The patient's hand rests on a handle at the end of a moving forearm frame, and we need the bar inside it. It spans a steel yoke with 102 mm between its cheeks. Each cheek is 3 mm thick and has a 5.5 mm hole on the handle's centre line for an M5 x 12 screw from outside. A foam sleeve, 100 mm long and made for a 16 mm bar, is pushed over it. A patient may pull with 110 N at mid-length. Hands sweat, and the foam gets wiped down between rentals. 500 a year, please.

Strength hardly matters here: 110 N at mid-span gives 2.8 N m, and a solid 16 mm bar sees 7 MPa. What counts is a good thread at both ends. Solid bar has the metal for it, where a tube would need plugs. In 6061 the bar weighs about 55 g and doesn't rust under damp foam.

Bright bar already has the 16 mm the sleeve wants, so the work is to face it to 102 mm, chamfer the ends by 0.5 so the foam goes on without tearing, and tap M5. The screws enter 9 mm after the yoke. The threads are 12 deep, so they tighten on the cheek and never on the bottom of the hole.

CAD program (OpenSCAD, mm):

```openscad
// Handle core.

$fn = 96;

PITCH = 0.8;  // M5, metric coarse
EDGE = 0.5;   // lead-in chamfer on turned pieces

HANDLE_L = 102;
HANDLE_CORE_D = 16;
HANDLE_TAP_D = 5;
HANDLE_TAP_DEPTH = 12;

eps = 0.01;

// A turned bar along z, with its end corners chamfered.
module turned(d, l, edge = EDGE) {
    rotate_extrude()
        polygon([
            [0, 0],
            [d / 2 - edge, 0],
            [d / 2, edge],
            [d / 2, l - edge],
            [d / 2 - edge, l],
            [0, l]
        ]);
}

// A blind thread has two pitches of drilled hole under it.
module tapped_hole(d, depth, pitch) {
    translate([0, 0, -eps]) {
        cylinder(d = d, h = depth + eps);
        cylinder(d = d - pitch, h = depth + 2 * pitch + eps);
    }
}

difference() {
    turned(HANDLE_CORE_D, HANDLE_L);

    tapped_hole(HANDLE_TAP_D, HANDLE_TAP_DEPTH, PITCH);
    translate([0, 0, HANDLE_L])
        mirror([0, 0, 1])
            tapped_hole(HANDLE_TAP_D, HANDLE_TAP_DEPTH, PITCH);
}
```
